The encoder at the back of a servo motor needs a watertight housing that also carries its receptacle. Datum: the joint face, depth to the rear, heights from the shaft's axis.
- Bracket in front: four M4 threads on a 105 circle from 33°, two 3 mm dowels on a 90 circle at 0° and 170°, a flat gasket between.
- Encoder: 77 across at the joint, 74 behind it, 34.1 deep.
- Receptacle on top: centre at depth 19.6, flange underside at height 65 on a gasket squeezed to 0.8, four M3 screws on a 29.4 square, barrel 28.6 across. Nine wires rise to it from the encoder.
- Room: 40.6 deep; inside a 100 mm square except on top.
- IP67. The bracket runs near 100 °C, the encoder's chips stand 125 °C.
- 12,000 a year.

A round cup with a square tower covers both jobs in one piece, so there is no joint between cup and tower to seal. I die cast it in A380 with 2.5 mm walls and 1.2 degrees of draft; it is 40.6 deep, which leaves 4 mm behind the encoder.

The tower is 40 wide and its top is faced at 64.2 for the gasket. The receptacle's screws must not let water in. Their drilled holes are about 6 deep and the roof is only about 5, so two rails under it add 2.6 mm and keep the holes blind.

Twenty-nine radial fins give the cup more surface to shed heat. They reach almost to the square on its sides and stay low at the corners, where the M4 heads and the key need room. The dowels are not opposite each other, so the cover goes on one way only.

The part in CadQuery (millimetres):

```python
"""Encoder cover.

Z = 0 is the joint face and the rear lies toward -Z, so a depth is -Z. Y is up from the shaft's axis.
Angles run anticlockwise from X, seen from the front.
BRACKET_REAR, MOTOR_REAR and SIGNAL_AT are measured along the shaft from the motor's front flange face.
"""

import math
import cadquery as cq

BRACKET_REAR = -108
MOTOR_REAR = -149
SIGNAL_AT = -128
DRAFT = 1.5
CAST_FILLET = 0.7
STOCK = 0.5
EDGE = 0.3
BLEND = 2.5  # corners and roots of the screw lugs
PITCH = {3: 0.5, 4: 0.7, 5: 0.8, 8: 1.25}
TAP_DRILL = {3: 2.5, 4: 3.3, 5: 4.2, 8: 6.8}
CLEARANCE = {3: 3.4, 4: 4.5, 5: 5.5}
DRILL_POINT = 140
DOWEL_LENGTH = 8
DOWEL_SLIP_D = 3.2
FLANGE = 100
NOTCH = 34
STEP_D, LUG_END = 96.6, 22
TOWER_W = 40
TOWER_LOW = 62
TOWER_CORNER = 2
COVER_PCD, COVER_ANGLE = 105, 33
COVER_DOWEL_PCD, COVER_DOWEL_ANGLES = 90, (0, 170)  # not opposite, so that the cover fits one way only
COVER_GAP = 0.4
COVER_FRONT = BRACKET_REAR - COVER_GAP
COVER_LENGTH = COVER_FRONT - MOTOR_REAR
COVER_FLANGE, COVER_WALL, COVER_DRAFT = 5.6, 2.5, 1.2
CUP_D, CUP_EDGE, TOWER_BLEND = 84.5, 1, 4
ROOF_CORNER = 1.7
TOWER_ROOF, TOWER_RAIL, TOWER_THREAD = 5, (5.8, 2.6), 4.6  # two rails under the roof keep the screw holes blind
COVER_FIN_STEP, FINLESS = 10, (60, 120)  # degrees; the tower stands between the last two
TALL_FIN_TIP, LOW_FIN_TIP = (47.7, 46), (45, 43.7)  # at the flange, at the rear
COVER_FIN_TIP_W, COVER_FIN_ROOT_W = (3, 1.8), (4.6, 3.4)
SIGNAL = dict(top=87, thread=31.75, bore=27.2, flange=38, holes=29.4, back=28.6, pin=1.6, pin_top=16.5)
SHELL_FRONT = 19
SHELL_FLANGE = 3
GASKET_GAP = 0.8
SHELL_PLAY = 0.8
SIGNAL_SEAT = SIGNAL["top"] - SHELL_FRONT - SHELL_FLANGE
TOWER_TOP = SIGNAL_SEAT - GASKET_GAP


def polar(radius, angle):
    return radius * math.cos(math.radians(angle)), radius * math.sin(math.radians(angle))


def circle_of(pcd, count, start=0):
    return [polar(pcd / 2, start + k * 360 / count) for k in range(count)]


def square_of(pitch):
    return [(x * pitch / 2, y * pitch / 2) for x, y in ((1, 1), (-1, 1), (-1, -1), (1, -1))]


def lean(height, angle=DRAFT):
    return height * math.tan(math.radians(angle))


def point_of(d):
    return d / 2 / math.tan(math.radians(DRILL_POINT / 2))


def drill_depth(size, thread):
    return thread + 2 * PITCH[size]


COVER_HOLES = circle_of(COVER_PCD, 4, COVER_ANGLE)
COVER_DOWELS = [polar(COVER_DOWEL_PCD / 2, angle) for angle in COVER_DOWEL_ANGLES]


def drilled(d, depth, thread_d=0, thread=0):
    """A blind hole down from z = 0 that ends in the drill's point, with its thread if it has one."""
    mouth = [(thread_d / 2, 0), (thread_d / 2, -thread), (d / 2, -thread)] if thread else [(d / 2, 0)]
    return (
        cq.Workplane("XZ")
        .polyline([(0, 0), *mouth, (d / 2, -depth), (0, -depth - point_of(d))])
        .close()
        .revolve(360, (0, 0, 0), (0, 1, 0))
    )


def tapped(size, thread):
    return drilled(TAP_DRILL[size], drill_depth(size, thread), size, thread)


def lies_at(edge, z):
    """Whether an edge lies flat at a height."""
    return all(abs(edge.positionAt(t).z - z) < 0.001 for t in (0, 0.5, 1))


def on_circle(vertex, d):
    return abs(math.hypot(vertex.X, vertex.Y) - d / 2) < 0.001


def is_tower_root(vertex, width):
    """The inside corner between a tower and the lug beside it."""
    return math.hypot(vertex.X + width / 2, vertex.Y - FLANGE / 2) < 0.001


def rounded(width, height, center, radius):
    return cq.Sketch().push([center]).rect(width, height).reset().vertices().fillet(radius).reset()


def lugged_outline(tower, width=TOWER_W):
    """The joint between rear bracket and cover: a circle with four screw lugs and the tower."""
    lug = rounded(FLANGE / 2, NOTCH + LUG_END, (FLANGE / 4, (NOTCH - LUG_END) / 2), BLEND)
    outline = cq.Sketch().circle(STEP_D / 2)
    for angle in (0, 90, 180, 270):
        outline = outline.face(lug, angle=angle)
    return (
        outline.face(rounded(width, tower, (0, tower / 2), TOWER_CORNER))
        .clean()
        .reset()
        .vertices()
        .filter(lambda v: on_circle(v, STEP_D) or is_tower_root(v, width))
        .fillet(BLEND)
        .reset()
    )


def cup_outline(inset, top, rail=None):
    """The cover's cup and tower, inset from their outside; rail is the width and height of a step in each top corner."""
    side = TOWER_W / 2 - inset
    outline = (
        cq.Sketch()
        .circle(CUP_D / 2 - inset)
        .push([(0, top / 2)])
        .rect(2 * side, top)
        .reset()
        .clean()
        .vertices()
        .filter(lambda v: 1 < v.Y < top - 1)
        .fillet(TOWER_BLEND + inset)
        .reset()
    )
    if rail:
        outline = (
            outline.push([(-side, top), (side, top)])
            .rect(2 * rail[0], 2 * rail[1], mode="s")
            .reset()
            .vertices()
            .filter(lambda v: top - rail[1] - 0.1 < v.Y < top - 0.1 and abs(v.X) < side - 1)
            .fillet(CAST_FILLET)
            .reset()
            .vertices()
            .filter(lambda v: v.Y > top - rail[1] - 0.1 and (v.Y > top - 0.1 or abs(v.X) > side - 0.1))
            .fillet(ROOF_CORNER)
            .reset()
        )
    return outline


def drafted(outline, rear, draft):
    """A solid from the stock on the joint face back to z = rear, which narrows toward the rear."""
    front_wire = outline.faces().val().outerWire()
    rear_wire = front_wire.offset2D(-lean(STOCK - rear, draft), "intersection")[0]
    return cq.Workplane(
        obj=cq.Solid.makeLoft(
            [front_wire.moved(cq.Location((0, 0, STOCK))), rear_wire.moved(cq.Location((0, 0, rear)))]
        )
    )


def cover_fin(tips):
    """One radial fin along X, which thins and sinks toward the rear."""
    root = CUP_D / 2 - COVER_WALL + 0.5
    sections = []
    for z, tip, tip_w, root_w in zip((1 - COVER_FLANGE, 1 - COVER_LENGTH), tips, COVER_FIN_TIP_W, COVER_FIN_ROOT_W):
        shoulder = tip - tip_w / 2
        sections.append(
            cq.Workplane("XY", origin=(0, 0, z))
            .moveTo(shoulder, tip_w / 2)
            .lineTo(root, root_w / 2)
            .lineTo(root, -root_w / 2)
            .lineTo(shoulder, -tip_w / 2)
            .threePointArc((tip, 0), (shoulder, tip_w / 2))
            .close()
            .val()
        )
    return cq.Workplane(obj=cq.Solid.makeLoft(sections, True))


def is_fin_root(edge):
    """A long edge down the cup's outside."""
    middle, run = edge.positionAt(0.5), edge.positionAt(1) - edge.positionAt(0)
    return (
        abs(run.z) > COVER_LENGTH / 2
        and middle.y < CUP_D / 2 * math.sin(math.radians(FINLESS[0]))
        and abs(math.hypot(middle.x, middle.y) + lean(STOCK - middle.z, COVER_DRAFT) - CUP_D / 2) < 0.02
    )


def encoder_cover_casting():
    casting = (
        drafted(cup_outline(0, TOWER_TOP + lean(COVER_LENGTH, COVER_DRAFT) + STOCK), -COVER_LENGTH, COVER_DRAFT)
        .faces("<Z")
        .edges()
        .filter(lambda e: e.Center().y < TOWER_TOP)
        .fillet(CUP_EDGE)
    )
    casting = casting.union(drafted(lugged_outline(TOWER_LOW, width=TOWER_W - 2 * EDGE), -COVER_FLANGE, DRAFT))
    # fins reach the square on each side, and are low in the corners, where the screws go
    for angle in range(0, 360, COVER_FIN_STEP):
        off_side = abs((angle + 45) % 90 - 45)
        if not FINLESS[0] <= angle <= FINLESS[1]:
            tall = tuple(tip / math.cos(math.radians(off_side)) for tip in TALL_FIN_TIP)
            fin = cover_fin(tall if off_side <= 2 * COVER_FIN_STEP else LOW_FIN_TIP)
            casting = casting.union(fin.rotate((0, 0, 0), (0, 0, 1), angle))
    casting = casting.edges().filter(is_fin_root).fillet(CAST_FILLET)
    floor = COVER_WALL - COVER_LENGTH
    return (
        casting.cut(drafted(cup_outline(COVER_WALL, TOWER_TOP - TOWER_ROOF + STOCK, TOWER_RAIL), floor, COVER_DRAFT))
        .edges()
        .filter(lambda e: lies_at(e, floor))
        .fillet(CAST_FILLET)
    )


# the joint face and the tower's top are machined flat
machined = cq.Workplane("XY").box(2 * FLANGE, FLANGE + TOWER_TOP, FLANGE, centered=False).translate((-FLANGE, -FLANGE, -FLANGE))
cover = encoder_cover_casting().intersect(machined)

cover = cover.copyWorkplane(cq.Workplane("XY")).pushPoints(COVER_HOLES).hole(CLEARANCE[4])
for x, y in COVER_DOWELS:
    cover = cover.cut(drilled(DOWEL_SLIP_D, DOWEL_LENGTH / 2).translate((x, y, 0)))

signal_z = SIGNAL_AT - COVER_FRONT
tower_plane = cq.Plane(origin=(0, TOWER_TOP, signal_z), xDir=(1, 0, 0), normal=(0, 1, 0))
cover = (
    cover.copyWorkplane(cq.Workplane(tower_plane))
    .pushPoints([(0, 0)])
    .hole(SIGNAL["back"] + SHELL_PLAY, 2 * TOWER_ROOF)
)
screw_hole = tapped(3, TOWER_THREAD).rotate((0, 0, 0), (1, 0, 0), -90)
for along, across in square_of(SIGNAL["holes"]):
    cover = cover.cut(screw_hole.translate((across, TOWER_TOP, signal_z + along)))

result = cover
```
